A prosthetic thumb of hard nylon needs a soft gripping surface on its tip.
- It sits in a pocket 12.7 × 10.7 mm with 1.05 mm corners, about 1.2 mm deep.
- In the middle of the pocket's floor is a Ø4.05 hole through a wall about 1.1 mm thick, with a hollow behind it.
- The thumb's tendon is knotted through that hole, so the pad must come out and go back by hand, without glue.
- It presses on objects with about 9 N and must resist slipping in any direction.
- It must not lift or turn when an object drags across it.
- Dry skin-temperature use; 50 a year.

Grip and removal by hand both call for a soft rubber, so the pad is moulded in silicone, in one piece with its fastening.

The base is 12.6 × 10.6 × 1.3 mm. It fills the pocket with 0.1 mm to spare, so the pocket's walls stop it from turning and take the drag. Nine studs, 3.2 mm across and 1.6 mm high with rounded tops, stand on it in three rows. They give way separately and let the pad follow an uneven surface.

On the back is a button: a 4 mm neck, 1.3 mm long for the 1.1 mm wall, and a 5 mm barb that tapers to 3.2 mm at its end. The barb overlaps the hole by about 0.5 mm a side. Silicone squeezes through that with a thumb's push, and pulls out of its mould past the same undercut.

The model, in CadQuery:

```python
"""Thumb pad."""

import cadquery as cq

PAD_L = 12.6
PAD_W = 10.6
PAD_T = 1.3
STUD_R, STUD_PITCH = 1.6, (4, 3.4)
BUTTON_D, BUTTON_BARB, BUTTON_NECK = 4, 5, 1.3  # buttons the pad into the thumb's wall


pad = cq.Workplane("XY").rect(PAD_L, PAD_W).extrude(PAD_T).edges("|Z").fillet(1)

stud = (
    cq.Workplane("XZ")
    .lineTo(STUD_R, 0)
    .lineTo(STUD_R, 0.1)
    .tangentArcPoint((0.1, STUD_R), relative=False)
    .lineTo(0, STUD_R)
    .close()
    .revolve(360, (0, 0, 0), (0, 1, 0))
)
studs = (
    cq.Workplane("XY", origin=(0, 0, PAD_T))
    .rarray(*STUD_PITCH, 3, 3)
    .eachpoint(lambda loc: stud.val().moved(loc), useLocalCoordinates=True)
)

button = (
    cq.Workplane("XZ")
    .polyline([
        (0, 0),
        (BUTTON_D / 2, 0),
        (BUTTON_D / 2, -BUTTON_NECK),
        (BUTTON_BARB / 2, -BUTTON_NECK),
        (BUTTON_D / 2 - 0.4, -BUTTON_NECK - 1.2),
        (0, -BUTTON_NECK - 1.2),
    ])
    .close()
    .revolve(360, (0, 0, 0), (0, 1, 0))
)

result = pad.union(studs).union(button)
```
